The last gear of a robot vacuum's brush drive turns the main roller and lets the user pull that roller out sideways. Its axis is z; z0 is the motor's mounting face, mm.
1. Driven by an acetal idler: module 0.6, 36 teeth, profile shift −0.3, 20°, 18.6 away, face z8.6…13.2.
2. The roller turns 36/26 times as fast as the idler.
3. A sintered bush, bore 10, lies at z3.4…8.4. The lid, z14…16, has a 4.15 hole on the axis.
4. The roller ends in a 5 mm square that enters from below as far as z1.9.
5. Torque 0.05 N m at 1,300 rpm, 0.2 N m when jammed.
6. Dust and hair outside the case; grease inside. One per robot, 100,000 a year.

Nylon runs well against the acetal idler and is tough enough for a jam, when the teeth carry 0.2 / 0.0078 = 26 N. Moulding gives teeth, bearings and socket in one piece.

The 26 teeth have a profile shift of +0.3, which balances the idler's −0.3 and keeps the 18.6 mm centres. They are 4.6 mm wide, like the idler's.

Below them a 9.8 mm hub runs in the bush. It is that thick because the roller's square plugs into it: at the corners of the 5.2 mm socket 1.1 mm of wall remains. The socket tapers by 0.6 degrees and is wider than the square, so the roller finds its way in by hand.

Above, a 3.9 mm stub turns in the lid, so the gear is held on both sides. A ring-shaped recess beside the stub thins the body behind the teeth, which lessens sink.

The part in CadQuery (millimetres):

```python
"""Roller gear. Its hub runs in the case and ends in a socket for the roller's square; a stub runs in the lid."""

import math
import cadquery as cq

FINE = 0.6
WALL = 2
ROLLER_GEAR = (0.6, 26, 0.3)
GEAR_TOP = 13.2
LID_TOP = 16


def polar(r, angle):
    return r * math.cos(math.radians(angle)), r * math.sin(math.radians(angle))


def narrowing(length, draft):
    return length * math.tan(math.radians(draft))


def teeth(module, count, shift):
    """An involute spur gear of 20 degrees with a tooth on +x, 0.08 module thin for backlash."""
    pitch, press = module * count / 2, math.radians(20)
    base, root, tip = pitch * math.cos(press), pitch + module * (shift - 1.25), pitch + module * (shift + 0.9)

    def involute(r):
        a = math.acos(base / r)
        return math.tan(a) - a

    def half(r):
        return math.degrees(
            (math.pi / 2 + 2 * shift * math.tan(press) - 0.08) / count + involute(pitch) - involute(max(r, base))
        )

    step = 360 / count
    outline = cq.Workplane("XY", origin=(0, 0, GEAR_TOP - 4.6)).moveTo(*polar(root, -half(root)))
    for k in range(count):
        mid = k * step
        if k:
            outline = outline.lineTo(*polar(root, mid - half(root)))
        outline = (
            outline.threePointArc(polar(pitch, mid - half(pitch)), polar(tip, mid - half(tip)))
            .lineTo(*polar(tip, mid + half(tip)))
            .threePointArc(polar(pitch, mid + half(pitch)), polar(root, mid + half(root)))
        )
    return outline.close()


gear = teeth(*ROLLER_GEAR).extrude(4.6)

hub_top = GEAR_TOP - 4.6
hub = (
    cq.Workplane("XZ")
    .polyline([
        (0, -WALL),
        (9.8 / 2 - narrowing(hub_top + WALL, FINE), -WALL),
        (9.8 / 2, hub_top),
        (0, hub_top),
    ])
    .close()
    .revolve(360, (0, 0, 0), (0, 1, 0))
)
stub = cq.Workplane("XY", origin=(0, 0, GEAR_TOP)).circle(3.9 / 2).extrude(LID_TOP - GEAR_TOP)

socket = cq.Workplane("XY", origin=(0, 0, -WALL)).rect(5.2, 5.2).extrude(GEAR_TOP - 2 + WALL, taper=FINE)

groove = (
    cq.Workplane("XZ")
    .polyline([
        (7.6 / 2, GEAR_TOP),
        (12 / 2, GEAR_TOP),
        (12 / 2 - narrowing(2.4, 3), GEAR_TOP - 2.4),
        (7.6 / 2 + narrowing(2.4, 3), GEAR_TOP - 2.4),
    ])
    .close()
    .revolve(360, (0, 0, 0), (0, 1, 0))
)

result = gear.union(hub).union(stub).cut(socket).cut(groove)
```
